Pills of up to 10 mm fall through this upright part from a funnel into a glass flask on a robot's body. Heights run from its lower end, which is glued into a 16.2 mm socket, 13 mm deep, on top of the flask's cone. A clamp with a 16 mm bore grips it around 105.5 mm. Through the clamp pass two 3.3 mm infrared beams, level and square to each other, at 99.5 and 111.5 mm; an M3 screw at 105.5 mm, halfway between the beams' directions, must carry the flask and keep it from turning. The funnel's stem, 13.6 mm across and 25 mm long, drops in at the top, whose height is 303 mm. Flask and pills weigh about 0.45 kg. One a year.

The funnel's stem sets the inside and the clamp sets the outside, so a thin round tube is the natural stock: 15.9 mm aluminium with a 1 mm wall. Its 13.9 mm bore takes the stem loosely, and the funnel lifts out. Sawn to 303 mm, the tube needs no other shaping.

Aluminium blocks the light, so each beam gets a pair of opposite 4.5 mm windows. They leave 0.6 mm round the 3.3 mm beam for small errors in height or angle.

Clamping alone could let the tube slip or turn and cover the beams. A 3.1 mm hole in one wall takes the tip of the M3 screw. It bears the 4.5 N of flask and pills with about 1.5 MPa on the wall, and fixes height and angle together. Windows and screw hole are drilled in one jig, because their positions relative to each other decide whether the gate sees.

CAD program (CadQuery, mm):

```python
"""Flask neck."""

import cadquery as cq

SMALL = 15.875
CLOSE = {3: 3.1, 5: 5.1}  # holes in which the screw also locates
BULB_Z = 1050
CONE_SEAT = 64
NECK_TOP, NECK_WALL = 1417, 1
GATE_Z = 1219.5
GATE_BEAMS = [("YZ", 6), ("XZ", -6)]  # plane across each beam window, height from the gate
BEAM_WINDOW = 4.5

START = BULB_Z + CONE_SEAT
NECK_KEY = cq.Plane(origin=(0, 0, GATE_Z - START), xDir=(0, 0, 1), normal=(-1, 1, 0))

neck = (
    cq.Workplane("XY")
    .circle(SMALL / 2)
    .circle(SMALL / 2 - NECK_WALL)
    .extrude(NECK_TOP - START)
)

for plane, z in GATE_BEAMS:
    window = (
        cq.Workplane(plane, origin=(0, 0, GATE_Z + z - START))
        .circle(BEAM_WINDOW / 2)
        .extrude(SMALL, both=True)
    )
    neck = neck.cut(window)

key = (
    cq.Workplane(NECK_KEY)
    .workplane(offset=SMALL / 2)
    .circle(CLOSE[3] / 2)
    .extrude(-3 * NECK_WALL)
)

result = neck.cut(key)
```
